Inside a pallet truck's leg, a ball nut drives two draw bars through this part. Take the nut's flange face and the screw's axis as datum. The nut's body is 40 mm across and reaches 73 mm ahead of that face; its flange has four M6 threads on a 51 mm circle, at 45 degrees. Lifting pushes the flange against this part with 35.5 kN at the peak. Two trunnions, each pressed in by a root 20 mm thick and 17.5 mm long, carry the force out to the sides, on the screw's axis and 29 mm ahead of the face. The draw bars' inner faces are 46.8 mm from the axis, the leg's floor is 27.6 mm below it, and a cover passes 32 mm above. Yearly number: 400.

The part is a short beam: the flange pushes near its middle and the trunnions hold its ends. A plain block suits that, milled from C45 to 93.2 wide, 50 high and 58 long. It runs 0.2 mm clear of each draw bar and 2.6 mm above the floor.

The weakest section is through the nut's bore, where only 5 mm remains above and below. Length makes up for it, because the block bends along the screw: 17.8 kN × 35 mm = 620 N m, over 10 × 58² / 6 = 5,600 mm³, is 111 MPa at the peak.

The bore is 40 mm right through and centres the nut. Four 6.6 mm holes take long M6 screws from the far end. Lifting presses the flange home, so they carry only the nut's torque and the light pull as the bars are drawn back.

A trunnion seat is reamed 18 mm deep in each side, at mid-length and on the screw's axis, so the nut sees no tilting moment.

The model, in CadQuery:

```python
"""Crosshead: z runs along the screw from the nut's flange face, and y is up."""

import math
import cadquery as cq

SIDES = ("<X", ">X")  # left, right
BAR = 12.7
LEAD_IN = 0.5
CLEARANCE = {3: 3.4, 4: 4.5, 5: 5.5, 6: 6.6, 8: 9}
SIDE_PLAY = 0.4
CORE_W = 36
BUSH_FLANGE = 1
INNER_LINK_X = CORE_W / 2 + BUSH_FLANGE + SIDE_PLAY
OUTER_LINK_X = INNER_LINK_X + BAR + BUSH_FLANGE + SIDE_PLAY
DRAW_BAR_X = OUTER_LINK_X + BAR + 0.6
NUT_D = 40
NUT_PCD = 51
NUT_HOLES = (45, 135, 225, 315)
CROSSHEAD_L = 58
CROSSHEAD_H = 50
CROSSHEAD_X = DRAW_BAR_X - 0.2
TRUNNION_D = 20
TRUNNION_SEAT = 18


def nut_screws():
    return [(NUT_PCD / 2 * math.cos(a), NUT_PCD / 2 * math.sin(a)) for a in map(math.radians, NUT_HOLES)]


head = (
    cq.Workplane("XY")
    .box(2 * CROSSHEAD_X, CROSSHEAD_H, CROSSHEAD_L, centered=(True, True, False))
    .faces(">Z").workplane(origin=(0, 0, CROSSHEAD_L))
    .hole(NUT_D)
    .edges("%CIRCLE").chamfer(LEAD_IN)
    .faces(">Z").workplane(origin=(0, 0, CROSSHEAD_L))
    .pushPoints(nut_screws())
    .hole(CLEARANCE[6])
)

for side in SIDES:
    head = (
        head.faces(side).workplane(origin=(0, 0, CROSSHEAD_L / 2))
        .hole(TRUNNION_D, TRUNNION_SEAT)
        .faces(side).edges("%CIRCLE").chamfer(LEAD_IN)
    )

result = head
```
